The front axle beam of a 7 kg robotic mower rolls 6° each way about this pin. Measure forward from the front face of the body's boss. The boss is bored 14.92 mm and ends at the body's inner wall, at −19.4; no water may pass along it. Two plain bushes in the beam, bored 15.08 mm, fill 0 to 6 and 28 to 34, and the beam must not slide off. A sensor cable and two charging wires cross from body to beam on the pin's axis, with plugs already fitted that need a clear 10 mm. Once they are through, a slit rubber insert for a 10 mm hole seals round them at the pin's rear end, inside the body. At worst the whole weight, 69 N, stands on the beam's nose 64 mm out. The beam is wet inside. Yearly quantity: 4,000.

Leads that cross on the axis hardly move when the beam rolls, so the pin is a tube: 15 mm outside, to suit boss and bushes, and 10 mm inside for the plugs. It is turned from 303 stainless bar, 62 mm long, because it stands in water and its outside is a running surface.

The worst load bends it by 69 × 64 = 4.4 Nm at the boss's mouth, 17 MPa in the full section. Even at the O-ring groove inside the boss, 12.6 mm at its root, the same moment would give only 37 MPa.

That groove lies near the boss's inner end and seals the press fit; the slit insert seals the bore. Two more grooves take retaining clips: one behind the body's inner wall, one just ahead of the outer bush. They hold pin and beam lengthwise without threads. Both ends of the bore are chamfered, so plugs and leads do not catch on them.

The part in FreeCAD (millimetres):

```python
"""Beam pin, standing on its rear end at z = 0, with z running forward; the boss's front face is at z = 24.
PIN_X, PIN_GROOVES and PIN_SEAL give places along the mower, where that face is at 282."""

import FreeCAD as App
import Part
from FreeCAD import Vector

PIN_D = 15
PIN_BORE = 10
PIN_X = (258, 320)
PIN_GROOVES = (261, 316.3)
PIN_GROOVE = (12, 1.35)
PIN_SEAL = (266, 12.6, 2)


def groove(r, z, root_d, width):
    """The four corners of a groove in a turned section."""
    return [(r, z), (root_d / 2, z), (root_d / 2, z + width), (r, z + width)]


def pin_grooves():
    """Place, root diameter and width."""
    return sorted([PIN_SEAL, *((x, *PIN_GROOVE) for x in PIN_GROOVES)])


def pin_profile():
    length, r = PIN_X[1] - PIN_X[0], PIN_D / 2
    grooves = [point for x, *size in pin_grooves() for point in groove(r, x - PIN_X[0], *size)]
    return [(PIN_BORE / 2 + 0.5, 0), (r - 0.5, 0), (r, 0.5), *grooves, (r, length - 0.5), (r - 0.5, length), (PIN_BORE / 2 + 0.5, length), (PIN_BORE / 2, length - 0.5), (PIN_BORE / 2, 0.5)]


points = [Vector(x, 0, z) for x, z in pin_profile()]
profile = Part.Face(Part.makePolygon(points + points[:1]))
pin = profile.revolve(Vector(0, 0, 0), Vector(0, 0, 1), 360)

result = pin
Part.show(result)
```
